This lid closes the underside of a gear housing, holds a bearing up in it and carries a cover drum. Datum: the housing's lower face, on the axis; depths go down.

The bearing's outer ring, 125 across, stands 4 mm out of the housing and must be nipped; a shim of about 1 mm at the top of the bearing seat is picked for that. The ring passes down 700 N of hanging load. The neck is 158 across, with six M6 threads on a 142 circle. A lip seal 90 x 110 x 12 keeps the grease in; it runs on a 90 mm ring, and a 105 mm nut turns from depth 22 on.

The drum, 236 outside and 215 inside, has its top at depth 4 and three M4 threads on circle 225 (both circles from 30 degrees). Inside, a slip ring needs an M6 stay at radius 85, 300 degrees, and an M20 gland at radius 94, 120 degrees. Wood dust outside. 150 a year.

Nearly every feature is round and concentric, so the lid is turned from a sawn disc of 6061 and then drilled.

A recess 125 across and 4 mm deep slips over the projecting bearing. That centres the lid, and with it the seal, on the axis without a spigot of its own. The ledge inside the recess, down to 117, presses on the outer ring only. Recess and ring both measure 4 mm, which alone gives no nip: the shim is picked so that the ring stands a few hundredths further out, and the six screws draw the lid up against it.

The plate is 12 mm thick under the six screws, which carry 700/6 = 117 N each. A 12 mm seal would use all of that, so a hub 126 across reaches 6 mm lower. The seal sits flush in it against a thin lip, and the nut still has 4 mm of air.

For the drum there is a spigot of 214.9 and a rim of 236, only 4 mm thick, countersunk for the M4 screws. Stay and gland fit between the neck and that spigot.

The part in build123d (millimetres):

```python
"""Drum lid."""

import math
from build123d import *

DOWN = (Align.CENTER, Align.CENTER, Align.MAX)
CUT = Mode.SUBTRACT


def polar(radius, *angles):
    return [(radius * math.cos(math.radians(a)), radius * math.sin(math.radians(a))) for a in angles]


def ring_of(radius, count, first=0):
    return polar(radius, *[first + k * 360 / count for k in range(count)])


EDGE = 0.5
PLAY = 0.1
CLEAR = {3: 3.4, 4: 4.5, 5: 5.5, 6: 6.6, 8: 9}
SINK = 2.24
B7016 = (80, 125, 22)
SLEEVE_SEAL = (90, 110, 12)
DRUM_RIM = 4
BEARING_OUT = 4
NECK_SCREWS = ring_of(71, 6, 30)
DRUM_D, DRUM_BORE, DRUM_LID_T, DRUM_LID_H = 236, 215, 12, 18
DRUM_LID_OUT = [(126, -DRUM_LID_T), (DRUM_BORE - PLAY, -DRUM_RIM), (DRUM_D, 0)]  # hub and spigot
DRUM_LID_IN = [(SLEEVE_SEAL[1], SLEEVE_SEAL[2] - DRUM_LID_H), (100, -5, 0.2), (117, -BEARING_OUT, 0.3), (B7016[1], 0)]
DRUM_SCREWS = ring_of(112.5, 3, 30)
STAY_TURN = 300
LEADS_TURN = 120
STAY_AT, DRUM_GLAND = polar(85, STAY_TURN), polar(94, LEADS_TURN)


def contour(steps, z=0, way=1):
    """Radii and heights along a row of (diameter, upper end[, chamfer[, its length]]); way is -1 in a bore."""
    points, sizes = [], [None, *[s[0] for s in steps], None]
    for (d, top, *own), below, above in zip(steps, sizes, sizes[2:]):
        r, edge, lead = d / 2, (own or [EDGE])[0], (own or [EDGE])[-1]
        low, high = (d and (other is None or way * (d - other) >= 2 * edge) for other in (below, above))
        points += [(r - way * edge, z), (r, z + lead)] if low else [(r, z)]
        points += [(r, top - lead), (r - way * edge, top)] if high else [(r, top)]
        z = top
    return points


def turned(outside, inside=None, start=0, grooves=(), recesses=()):
    """A body of revolution, with grooves outside and recesses in its bore."""
    with BuildPart() as body:
        with BuildSketch(Plane.XZ):
            Polygon(*contour(outside, start), *contour(inside or [(0, outside[-1][1])], start, -1)[::-1], align=None)
            for d, z, width, side in [(*g, Align.MIN) for g in grooves] + [(*g, Align.MAX) for g in recesses]:
                with Locations((d / 2, z)):
                    Rectangle(8, width, align=(side, Align.MIN), mode=CUT)
        revolve(axis=Axis.Z)
    return body.part


def above(points, z):
    return [Pos(x, y, z) for x, y in points]


def holes(places, d, depth):
    with Locations(*places):
        Cylinder(d / 2, depth, align=DOWN, mode=CUT)


def countersunk(places, size, depth):
    holes(places, CLEAR[size], depth)
    with Locations(*places):
        Cone(size / 2, SINK * size / 2, (SINK - 1) * size / 2, align=DOWN, mode=CUT)


with BuildPart() as lid:
    add(turned(DRUM_LID_OUT, DRUM_LID_IN, -DRUM_LID_H))
    countersunk(above(DRUM_SCREWS, 0), 4, DRUM_RIM)
    for points, d in ((NECK_SCREWS, CLEAR[6]), (DRUM_GLAND, 20), (STAY_AT, 6)):
        holes(above(points, 0), d, DRUM_LID_T)

result = lid.part
```
